We want a wheel body for a cave robot that takes a stock cycle tyre with an inner tube. Four go on each robot, 20 a year.

All positions are from the wheel's centre plane and axis. The tyre is a 54-203: bead seats 203 mm in diameter, 34 mm between flanges, bead heels of 1.5 mm radius, run at 1.5 bar. Its valve is 7.7 mm thick, points inward and reaches 28 mm in from the bead seat; a pump head must fit on it.

In the middle, a 24 mm hub sleeve passes through. A 64 mm flange and a 64 mm disc clamp the wheel at -17 and +17 with five M4 screws on a 48 mm circle.

The wheel carries 147 N up and 147 N sideways at the ground, at 152 mm radius, and 11 N m of torque. It runs in water and mud and gets knocked on rock.

Twenty wheels a year cannot pay for a mould, and milling this shape from solid would waste most of the blank. Sintered PA12 needs no tool and no supports, and does not corrode. The wheel is printed lying flat.

The middle is 62 mm in diameter and 34 mm thick, so the hub's faces clamp it over a broad area. It thins toward the rim, where the spokes are 16 mm deep. Sideways forces bend a wheel most near its hub, and the depth follows that.

Five spokes taper from the hub outward and join with 9 mm fillets. The 8.5 mm valve hole lies between two of them, and 42 mm is free between valve tip and hub for the pump.

Air pressure pushes the rim's flanges apart all the time. Their inner corners therefore have the 1.5 mm radius that the tyre's heel allows, and the well in the rim's middle has 3 mm. Five 12 mm holes between the screws lighten the middle.

The model, in FreeCAD:

```python
"""Wheel. Five spokes; the valve hole lies on +x, between two of them."""

import math
import FreeCAD as App
import Part
from FreeCAD import Vector

CLEAR = {2.5: 2.9, 3: 3.4, 4: 4.5}
WHEEL_HUB_W = 34
WHEEL_HUB_D = 62
BOLT_PCD = 48
SPOKES = 5
SLEEVE_D = 24
BEAD_R, RIM_HALF, RIM_LIP_R, RIM_LIP_T, RIM_INSIDE_R, VALVE_HOLE = 101.5, 17, 108, 3, 92, 8.5
RIM_ROOT, HEEL_R, WELL_R = 5, 1.5, 3  # the flanges' root under the bead seats, and the radii at the beads' heels and in the well
SPOKE_ROOT, SPOKE_TIP, SPOKE_TIP_W = 16, 9, 16
SPOKE_FILLET = 9


def polar(radius, angle):
    return radius * math.cos(math.radians(angle)), radius * math.sin(math.radians(angle))


def circle_of(pcd, count, start=0, about=(0, 0)):
    return [(about[0] + x, about[1] + y) for x, y in (polar(pcd / 2, start + k * 360 / count) for k in range(count))]


def bore(d, depth, origin, way=Vector(0, 0, 1)):
    """A round cutter that goes down from a place whose up points the given way."""
    return Part.makeCylinder(d / 2, depth, origin, way * -1)


def at_height(points, z):
    return [Vector(x, y, z) for x, y in points]


def section(profile):
    """The half section of a turned piece, from (diameter, z) corners."""
    points = [Vector(d / 2, 0, z) for d, z in profile]
    return Part.Face(Part.makePolygon(points + points[:1]))


def rounded_section(profile, radii):
    """The half section from (radius, z) corners, with the corners in radii rounded; the last corner stays sharp."""
    points = [Vector(r, 0, z) for r, z in profile]
    edges, last = [], points[-1]
    for i, point in enumerate(points):
        radius = radii.get((profile[i][0], abs(profile[i][1])))
        if radius is None:
            edges.append(Part.LineSegment(last, point).toShape())
            last = point
            continue
        back = (points[i - 1] - point).normalize()
        ahead = (points[(i + 1) % len(points)] - point).normalize()
        half_angle = back.getAngle(ahead) / 2
        length = radius / math.tan(half_angle)
        start, end = point + back * length, point + ahead * length
        middle = point + (back + ahead).normalize() * (radius / math.sin(half_angle) - radius)
        edges.append(Part.LineSegment(last, start).toShape())
        edges.append(Part.Arc(start, middle, end).toShape())
        last = end
    return Part.Face(Part.Wire(edges))


def turned(face):
    return face.revolve(Vector(0, 0, 0), Vector(0, 0, 1), 360)


def window(z):
    """The opening between two spokes, centred on +x, with its corners rounded."""
    inner, outer = WHEEL_HUB_D / 2, RIM_INSIDE_R + 0.5
    taper = math.atan((SPOKE_ROOT - SPOKE_TIP) / 2 / (RIM_INSIDE_R + 2))
    lean = 180 / SPOKES + math.degrees(taper)
    offset = SPOKE_ROOT / 2 * math.cos(taper) + SPOKE_FILLET
    up = Vector(0, 0, z)
    at_hub, at_rim = (inner, inner + SPOKE_FILLET), (outer, outer - SPOKE_FILLET)
    edges = []
    # out along one spoke, across at the rim, back along the other and across at the hub
    for side, ends in ((1, (at_hub, at_rim)), (-1, (at_rim, at_hub))):
        along = Vector(*polar(1, -side * lean), 0)
        across = Vector(*polar(1, side * (90 - lean)), 0)
        corners = []
        for ring, reach in ends:
            centre = across * offset + along * math.sqrt(reach ** 2 - offset ** 2)
            on_ring = centre * (ring / reach)
            on_spoke = centre - across * SPOKE_FILLET
            middle = centre + (on_ring + on_spoke - centre * 2).normalize() * SPOKE_FILLET
            corners.append((on_ring + up, middle + up, on_spoke + up))
        first, second = corners
        edges.append(Part.Arc(*first).toShape())
        edges.append(Part.LineSegment(first[2], second[2]).toShape())
        edges.append(Part.Arc(second[2], second[1], second[0]).toShape())
        end = second[0]
        edges.append(Part.Arc(end, Vector(ends[1][0], 0, z), Vector(end.x, -end.y, z)).toShape())
    return Part.Face(Part.Wire(edges))


WHEEL_BOLTS = circle_of(BOLT_PCD, SPOKES, 180 / SPOKES)

half, lip = WHEEL_HUB_W / 2, RIM_HALF + RIM_LIP_T

# hub and spokes
lens = [(SLEEVE_D + 0.4, half), (WHEEL_HUB_D + 2, half), (2 * RIM_INSIDE_R, SPOKE_TIP_W / 2), (2 * (BEAD_R - 5.5), SPOKE_TIP_W / 2)]
star = turned(section([(d, -z) for d, z in lens] + lens[::-1]))
opening = window(-lip).extrude(Vector(0, 0, 2 * lip))
star = star.cut([opening.rotated(Vector(0, 0, 0), Vector(0, 0, 1), k * 360 / SPOKES) for k in range(SPOKES)])

# rim
heel, well = (BEAD_R, RIM_HALF), (BEAD_R - 4.5, 5)
rim = [(RIM_INSIDE_R, 6), (BEAD_R - RIM_ROOT, lip - 2), (BEAD_R - RIM_ROOT / 2, lip), (RIM_LIP_R - 1, lip), (RIM_LIP_R, lip - 1), (RIM_LIP_R, RIM_HALF), heel, (BEAD_R, 9), well]
profile = rounded_section([(r, -z) for r, z in rim] + rim[::-1], {heel: HEEL_R, well: WELL_R})
wheel = star.fuse(turned(profile)).removeSplitter()

holes = [bore(CLEAR[4] + 0.2, WHEEL_HUB_W, p) for p in at_height(WHEEL_BOLTS, half)]
holes += [bore(12, WHEEL_HUB_W, p) for p in at_height(circle_of(BOLT_PCD - 4, SPOKES), half)]  # lightens the hub
holes.append(bore(VALVE_HOLE, BEAD_R - RIM_INSIDE_R + 1, Vector(BEAD_R, 0, 0), Vector(1, 0, 0)))
wheel = wheel.cut(holes).removeSplitter()

result = wheel
Part.show(result)
```
